Two folding propeller blades turn on posts under a drone's motor. The keeper closes the posts' free ends, keeps the blades on and helps hold them against their pull.

Datum: the lower face of the hub's centre block, z = 0, z upward; sizes in mm.
- Block: 34 × 32, with four M4 screws on a 24 circle at 45°.
- Posts: 14 across at x = ±37, ending at z = −2.1 with a 0.3 chamfer, tapped M5.
- Pull: 3.2 kN outward per blade, at z = 5.3. The hub's bar shares it, at z = 14.3.
- Above the keeper on each post: a 28 wide shim, its underside at z = 0.3, pressed up by a 22 mm wave washer that works at 0.9 height. A blade may drop 0.3 and no more.
- It spins at 5,300 rpm, so it must be light and balanced.
- 1,200 a year.

By leverage between bar and keeper, the keeper takes about 58% of each blade's pull, 1.9 kN. The two pulls are opposite, so the plate simply works in tension from post to post.

It is laser-cut from 4 mm 7075-T6, with the sockets milled afterwards. The outline has 14 mm radius ends round the posts and widens to 32 mm at the block. It is symmetrical, for balance.

Each socket is 14.05 mm across and 1.5 mm deep. After the post's chamfer, 1.2 mm bears: 1.9 kN over 14 × 1.2 mm is about 110 MPa, which 7075 stands easily. Below it, 1.9 mm of metal remains under the M5 screw's head.

Round the socket lies a recess 23 mm wide and 0.6 mm deep. With the 0.3 mm gap it gives the wave washer its 0.9 mm. The 28 mm shim is wider than the recess, so a dropping blade stops on the plate's face after 0.3 mm and never flattens the washer.

CAD program (build123d, mm):

```python
"""Blade keeper. Here z = 0 is its lower face; the brief's datum is its upper face, at z = 4 here."""

import math
from build123d import *

CLEAR = {3: 3.4, 4: 4.5, 5: 5.5}
PIVOT_R = 37
PIVOT_D = 14
PROP_SCREW_R = 12
BAR_END_R = 14
BLOCK_L = 34
BLOCK_W = 32
KEEPER_T, KEEPER_RECESS_D, KEEPER_SOCKET, SOCKET_PLAY = 4, 23, 1.5, 0.05  # the keeper takes the pivots' free ends, and over half of the blades' pull
ROCK = 0.3
WAVE_H = 0.9
KEEPER_RECESS = WAVE_H - ROCK
DOWN = (Align.CENTER, Align.CENTER, Align.MAX)


def turned(x, y, angle):
    c, s = math.cos(math.radians(angle)), math.sin(math.radians(angle))
    return x * c - y * s, x * s + y * c


def circle_of(radius, count, start=0):
    return [turned(radius, 0, start + 360 * k / count) for k in range(count)]


PROP_SCREWS = circle_of(PROP_SCREW_R, 4, 45)
PIVOTS = circle_of(PIVOT_R, 2)


def tangent_point(centre, radius, angle):
    return tuple(c + v for c, v in zip(centre, turned(radius, 0, angle)))


def hub_bar():
    """The outline that hub and keeper share: round ends on flanks that run out from the centre block."""
    reach = PIVOT_R - BLOCK_L / 2
    lean = math.degrees(math.atan2(BLOCK_W / 2, -reach) - math.acos(BAR_END_R / math.hypot(reach, BLOCK_W / 2)))
    x, y = tangent_point((PIVOT_R, 0), BAR_END_R, lean)
    with BuildSketch() as bar:
        half = [(x, y), (BLOCK_L / 2, BLOCK_W / 2), (-BLOCK_L / 2, BLOCK_W / 2), (-x, y)]
        Polygon(*half, *[(-u, -v) for u, v in half], align=None)
        with Locations(*PIVOTS):
            Circle(BAR_END_R)
    return bar.sketch


with BuildPart() as keeper:
    extrude(hub_bar(), amount=KEEPER_T)
    with Locations(*PROP_SCREWS):
        Hole(CLEAR[4] / 2)
    with Locations(*[(x, y, KEEPER_T) for x, y in PIVOTS]):
        Cylinder(KEEPER_RECESS_D / 2, KEEPER_RECESS, align=DOWN, mode=Mode.SUBTRACT)
        Cylinder((PIVOT_D + SOCKET_PLAY) / 2, KEEPER_RECESS + KEEPER_SOCKET, align=DOWN, mode=Mode.SUBTRACT)
        Hole(CLEAR[5] / 2)

result = keeper.part
```
